- Free-side bearing of a small nodding robot head.
- Distances run along the tilt axis from the head bracket's outer face. The bracket has an M2 thread there.
- A fixed aluminium arm, 2 mm thick, spans 2.7 to 4.7 mm. Its 5 mm hole has a 0.3 mm chamfer on the far side.
- The bush is fitted from outside the arm, stays fixed to the bracket, and turns in the arm, 45 degrees each way.
- An M2 cap screw with a 3.8 mm head is available.
- Up to 45 N across the axis when a hand presses on the head.
- No lubrication in service; 1,500 a year.

A dry plastic on aluminium suits slow, short swings, so I choose acetal, turned from rod in one chucking and parted off.

The stem is 4.9 mm across, 0.1 mm under the hole. Its length of 5.2 mm runs from the bracket to 0.5 mm beyond the arm. The screw therefore clamps the stem against the bracket and never pinches the arm, and the 0.5 mm keeps the flange off it.

A flange 7 mm across and 0.8 mm thick covers the hole's 5.6 mm chamfer and stops the arm from slipping off. The bore is 2.2 mm, and the stem's tip has a 0.3 mm chamfer to find the hole.

The worst press gives 45 / (4.9 x 1.7) = 5.4 MPa on the bearing face, low for acetal.

The model, in FreeCAD:

```python
"""Pivot bush. Clamped to the head bracket, and turning in the aluminium arm. The flange's inner face is on z = 0, and the stem runs up to the bracket's outer face at z = 5.2."""

import FreeCAD as App
import Part
from FreeCAD import Vector

M2_CLEAR = 2.2
LEAD_IN = 0.3
SERVO_TIP = 31.5
SHEET = 2
ARM_LEFT = -21.5
ARM_RIGHT = 13.5
PIVOT_HOLE = 5
TILT_SERVO_X = ARM_LEFT - SHEET + SERVO_TIP
CHEEK_RIGHT = TILT_SERVO_X + 0.8
BUSH_D, BUSH_FLANGE_D, BUSH_FLANGE_T, BUSH_END_PLAY = PIVOT_HOLE - 0.1, 7, 0.8, 0.5
BUSH_L = ARM_RIGHT + BUSH_END_PLAY - CHEEK_RIGHT

flange = Part.makeCylinder(BUSH_FLANGE_D / 2, BUSH_FLANGE_T, Vector(0, 0, -BUSH_FLANGE_T))
stem = Part.makeCylinder(BUSH_D / 2, BUSH_L)
stem = stem.makeChamfer(LEAD_IN, [e for e in stem.Edges if abs(e.CenterOfMass.z - BUSH_L) < 1e-4])
hole = Part.makeCylinder(M2_CLEAR / 2, BUSH_FLANGE_T + BUSH_L + 2, Vector(0, 0, -BUSH_FLANGE_T - 1))
bush = flange.fuse(stem).removeSplitter().cut(hole)

result = bush
Part.show(result)
```
